Two level tubes carry a camera mount ahead of a small unmanned helicopter, and this bracket holds one of them off the side of the airframe. Take the tube's axis as the datum. The frame's flat outer face is parallel to it, 66 mm away, and has holes for two M4 screws, 19 mm above and 19 mm below the axis. The tube is 20 mm across, plus up to 0.2 mm of paint. It must not slide or turn in flight, yet it has to come out for service. In a 3 g landing the tube presses down on the bracket with 230 N. The engine shakes it all the time, outdoors. We need 240 a year.

The load acts 66 mm from the frame, so the bracket is a short cantilever. I mill it from aluminium, 10 mm thick, as one flat plan. A slot 19 mm wide leaves two legs about 4 mm thick, one above the other, which carry the bending as push and pull. At the slot's inner end that is 230 × 49.5 / 23 = 495 N a leg, or 12 MPa. The legs' own bending adds about 50, well within the metal's strength.

The foot is 6 mm thick and 47 long, so the M4 holes sit 4.5 mm from its ends. The eye is bored 20.2 to take the paint and has a wall of 4.4. A 3 mm slit and an M3 screw across two ears pinch it on the tube, and one turned screw frees it. The ears point away from the frame, where a key reaches them.

The part in CadQuery (millimetres):

```python
"""Outrigger. The tube's axis is the z axis; x points up and y away from the frame."""

from math import hypot

import cadquery as cq

SIDES = (1, -1)  # above, below the tube's axis
CLEAR = {2: 2.4, 2.5: 2.9, 3: 3.4, 4: 4.5, 5: 5.5, 6: 6.6}  # ISO 273 medium
LEAD_IN = 0.3
SLIT, CLAMP_T, EAR, COAT = 3, 10, 8.5, 0.2  # all tube clamps: slit, thickness, half width over the ears, room in the bore for the tube's paint
GAP, PLATE = 60, 2  # between the side frames; their thickness
OUTER = GAP / 2 + PLATE
NOSE_X = 98
NOSE_D = 20
OUTRIGGER_SCREW = 19
OUTRIGGER_FOOT = 6
NOSE_PINCH = 18.5


def edges_near(body, points):
    return body.edges("|Z").filter(
        lambda e: any(hypot(e.Center().x - x, e.Center().y - y) < 0.6 for x, y in points)
    )


def pinch(body, y, z, ear=EAR):
    """The hole of a pinch screw: clear in the ear on +x, tapped in the other."""
    face = cq.Workplane("YZ", origin=(ear, y, z))
    return body.cut(face.circle(3 / 2).extrude(-2 * ear)).cut(face.circle(CLEAR[3] / 2).extrude(-ear))


def split_clamp(plan, bore, screw):
    """A tube clamp from its outline: ears on +y, the bore, the slit and the hole for the pinch screw."""
    reach = screw + 4
    ears = (
        cq.Workplane("XY")
        .box(2 * EAR, reach, CLAMP_T, centered=(True, False, False))
        .edges("|Z and >Y")
        .fillet(1)
    )
    body = plan.union(ears)
    body = body.edges("|Z").edges(
        cq.selectors.BoxSelector((-EAR - 0.5, 2, 0), (EAR + 0.5, screw, CLAMP_T))
    ).fillet(1.4)
    body = body.cut(cq.Workplane("XY").circle((bore + COAT) / 2).extrude(CLAMP_T))
    body = body.faces(">Z").edges(cq.selectors.RadiusNthSelector(-2)).chamfer(LEAD_IN)
    body = body.cut(cq.Workplane("XY").box(SLIT, reach, CLAMP_T, centered=(True, False, False)))
    return pinch(body, screw, CLAMP_T / 2)


root, waist, eye = OUTER - NOSE_X, OUTRIGGER_SCREW - 5.5, NOSE_D / 2 + 4.5
plan = (
    cq.Workplane("XY")
    .moveTo(-waist, root + OUTRIGGER_FOOT)
    .lineTo(-eye, 0)
    .threePointArc((0, eye), (eye, 0))
    .lineTo(waist, root + OUTRIGGER_FOOT)
    .close()
    .extrude(CLAMP_T)
)
foot = cq.Workplane("XY", origin=(0, root, 0)).box(
    2 * OUTRIGGER_SCREW + 9, OUTRIGGER_FOOT, CLAMP_T, centered=(True, False, False)
)
plan = plan.union(foot)
plan = edges_near(plan, [(s * waist, root + OUTRIGGER_FOOT) for s in SIDES]).fillet(1.4)
plan = plan.cut(cq.Workplane("XY", origin=(0, root / 2 - 4, 0)).slot2D(44, 19, 90).extrude(CLAMP_T))

part = split_clamp(plan, NOSE_D, NOSE_PINCH)
screws = (
    cq.Workplane("XZ", origin=(0, root, CLAMP_T / 2))
    .pushPoints([(s * OUTRIGGER_SCREW, 0) for s in SIDES])
    .circle(CLEAR[4] / 2)
    .extrude(-OUTRIGGER_FOOT)
)

result = part.cut(screws)
```
